- Front wheel of a crawler's rubber track; it guides the track and takes its tension.
- Datum: the wheel's centre.
- Track: inner face at 125 mm radius, with steel bars to run on. Paired guide horns stand 25 mm apart at their roots and reach 24 mm inwards.
- It turns at up to 60 rpm on a fixed 25 mm shaft, in two flanged bronze bushes 32 mm outside and 25 long, flange 39 × 3.5 mm, one from either end.
- A floating face seal at each end: half sits in the wheel, in a square cup 62 mm wide and 10 deep. The opposite cup's rim stands 35 mm from the centre and needs a 1 mm gap.
- One filling of oil must reach both bushes and both seals.
- Load: 13.7 kN radially when a stone jams the track.
- Mud and grit. 200 a year.

A steel-on-steel tread in grit calls for a hard rim on a tough body. I have the wheel sand-cast in 42CrMo4, quenched and tempered, and induction-harden the rim. At 200 a year a pattern pays and a die doesn't.

The rim is 22 mm wide, 1.5 mm clear of the horns on either side. Below it, at 100 mm radius, a shoulder 56 mm wide stiffens the rim and passes 1 mm under the horns' tips. A 12 mm web joins this ring to a 72 mm hub.

The seals put the hub's faces 34 mm from the centre. The bushes then end only 5 mm apart, which leaves hardly any room for oil. I turn a chamber 44 mm wide in that gap and drill two 6 mm ways through the hub on a 48 mm circle. They cut into the chamber and come out beside the bush flanges, in both seal cups. The whole hub shares one bath.

The part in OpenSCAD (millimetres):

```openscad
// Idler. The hub's oil room and both seals share one bath, which is filled to the axis.

$fn = 180;

CORD_R = 137.5;
LAND_H = -12.5;  // the inner face, on which the wheels run
HORN_H = 24;
WHEEL_R = CORD_R + LAND_H;
IDLER_FACE = 34;
IDLER_RIM_W = 22;
IDLER_W = 56;
IDLER_WEB = 12;
IDLER_RING = 14;
IDLER_EDGE = 3;
SHOULDER_R = WHEEL_R - HORN_H - 1;
HUB_D = 72;
CAST_FILLET = 4;
BUSH_OD = 32;
BUSH_L = 25;
BUSH_T = 3.5;
CUP_D = 62;
CUP_DEPTH = 10;
CUP_CORNER = 0.8;
// in the idler's hub, between its bushes
OIL_ROOM_D = 44;
OIL_ROOM_CORNER = 0.8;
OIL_ROOM_END = IDLER_FACE - CUP_DEPTH + BUSH_T - BUSH_L;
// through that room, from one seal's cup to the other
OIL_WAY_D = 6;
OIL_WAY_PCD = 48;
OIL_WAYS = 2;
LEAD_IN = 1;
ARC_STEPS = 8;  // facets of a rounded corner

function xy(p) = [p[0], p[1]];
function unit(v) = v / norm(v);

// The arc of radius r in the corner p, between its neighbours a and b.
function corner_arc(a, p, b, r) =
    let (
        u = unit(a - p),
        v = unit(b - p),
        half_angle = acos(u * v) / 2,
        centre = p + unit(u + v) * r / sin(half_angle),
        from = p + u * r / tan(half_angle) - centre,
        start = atan2(from[1], from[0]),
        sweep = (cross(u, v) < 0 ? 1 : -1) * (180 - 2 * half_angle)
    )
    [for (k = [0 : ARC_STEPS])
        let (t = start + sweep * k / ARC_STEPS)
        centre + r * [cos(t), sin(t)]];

// A polygon; a third number at a corner is the radius there.
module outline(points) {
    n = len(points);
    polygon([for (i = [0 : n - 1])
        let (p = points[i])
        each len(p) > 2
            ? corner_arc(xy(points[(i + n - 1) % n]), xy(p), xy(points[(i + 1) % n]), p[2])
            : [p]]);
}

// A section that is the same on either side of z = 0.
function both_ends(half) = concat(half,
    [for (i = [len(half) - 1 : -1 : 0])
        let (p = half[i])
        len(p) > 2 ? [p[0], -p[1], p[2]] : [p[0], -p[1]]]);

// From the bore, over the floor on which the bush's flange lies, and out of the seal's cup to the wheel's face.
function wheel_end(face) =
    let (bore = BUSH_OD / 2, floor_z = face - CUP_DEPTH, c = LEAD_IN / 2)
    [
        [bore, floor_z - c],
        [bore + c, floor_z],
        [CUP_D / 2, floor_z, CUP_CORNER],
        [CUP_D / 2, face - c],
        [CUP_D / 2 + c, face],
        [HUB_D / 2, face]
    ];

function idler_half() =
    let (rim = IDLER_RIM_W / 2, inner = SHOULDER_R - IDLER_RING)
    concat(wheel_end(IDLER_FACE), [
        [HUB_D / 2 + 2, IDLER_WEB / 2, CAST_FILLET],
        [inner - 2, IDLER_WEB / 2, CAST_FILLET],
        [inner, IDLER_W / 2, 2],
        [SHOULDER_R - 1, IDLER_W / 2, 2],
        [SHOULDER_R, rim, 3],
        [WHEEL_R - IDLER_EDGE, rim],
        [WHEEL_R, rim - IDLER_EDGE]
    ]);

module idler() {
    difference() {
        rotate_extrude()
            difference() {
                outline(both_ends(idler_half()));
                outline(both_ends([
                    [0, OIL_ROOM_END],
                    [OIL_ROOM_D / 2, OIL_ROOM_END, OIL_ROOM_CORNER]
                ]));
            }
        for (k = [0 : OIL_WAYS - 1])
            rotate([0, 0, 360 * k / OIL_WAYS])
                translate([OIL_WAY_PCD / 2, 0, 0])
                    cylinder(d = OIL_WAY_D, h = 2 * IDLER_FACE, center = true, $fn = 96);
    }
}

idler();
```
